Two flat arms, one above the other, form a fork that turns a cart's front wheel; this is the arm whose outer side faces down on the left wheel and up on the right. Seen from above with the kingpin as origin, x outboard and y aft, the fork holds a 30 mm pin at (-47, 266), with a link's spherical bearing 22 mm wide between the arms. The arm joins for good a flange 140 mm wide whose face is at y = 94.5; only its outer side can be reached. At worst it takes half of 73.6 kN, along x. The wheel swings the arm inboard by 30 degrees, past a fixed axle web with its corner at (-120, 80) and a stop block with its corner at (-165, 147). Twenty a year.

This is a flat lever loaded in its own plane, so it is laser-cut from 20 mm S355, which also welds well. The root is 116 wide on the 140 flange and leaves 12 mm at each end for the weld. It is bevelled at 45 degrees on the outer side with a 2 mm land, so the joint can be welded right through from there.

The inner edge is hollow. Swung in by 30 degrees, it passes the web's corner by 12 mm and the stop block by 3. A straight edge would leave 1 mm at the web and run into the block. The waist at the hollow is about 93 wide, and 36.8 kN at 116 mm bends it with about 150 MPa.

The eye has a radius of 35 round the 30 mm bore. The bore is drilled and reamed in line with the other arm's after welding, since the weld would shift it.

The part in build123d (millimetres):

```python
"""Mirrored steering arm."""

import math
from build123d import *

CUT = Mode.SUBTRACT
SKIM = 0.5  # taken off a seat after welding
WELD_LAND, WELD_BEVEL = 2, 45  # of an edge that is welded right through from one side
KNUCKLE_W = 140
ARM_L = 270
ARM_ANGLE = 10
ARM_T = 20
EYE_R = 35
ARM_FLANGE_PLATE = 25
ARM_FLANGE_T = ARM_FLANGE_PLATE - SKIM
ARM_ROOT, ARM_ROOT_W = KNUCKLE_W / 2 + ARM_FLANGE_T, 116
ARM_PIN = (-ARM_L * math.sin(math.radians(ARM_ANGLE)), ARM_L * math.cos(math.radians(ARM_ANGLE)))
BALL_BORE = 30


def weld_bevel(y, t, way):
    """The bevel on the +z face of a plate that lies about z = 0, and runs this way along y from its edge."""
    return Plane((0, y, WELD_LAND - t / 2)).rotated((way * WELD_BEVEL, 0, 0))


def steering_arm_blank():
    """The origin is the kingpin. The inner edge is hollow to clear the axle's web at full lock."""
    x, y = ARM_PIN
    flank = [(x + EYE_R * math.cos(math.radians(a)), y + EYE_R * math.sin(math.radians(a))) for a in (30, 197)]
    with BuildPart() as arm:
        with BuildSketch() as outline:
            Polygon((-ARM_ROOT_W / 2, ARM_ROOT), (ARM_ROOT_W / 2, ARM_ROOT), (35, 190), *flank, (-48, 150), align=None)
            fillet(outline.vertices().filter_by_position(Axis.Y, 140, 200), 60)
            with Locations(ARM_PIN):
                Circle(EYE_R)
                Circle(BALL_BORE / 2, mode=CUT)
        extrude(amount=ARM_T / 2, both=True)
    return arm.part


def make_steering_arm():
    """With its mirror image it makes a fork; the root is bevelled on the outside and welded right through."""
    with BuildPart() as arm:
        add(steering_arm_blank())
        split(bisect_by=weld_bevel(ARM_ROOT, ARM_T, 1), keep=Keep.BOTTOM)
    return arm.part


with BuildPart() as arm:
    add(make_steering_arm())
    mirror(about=Plane.XY, mode=Mode.REPLACE)

result = arm.part
```
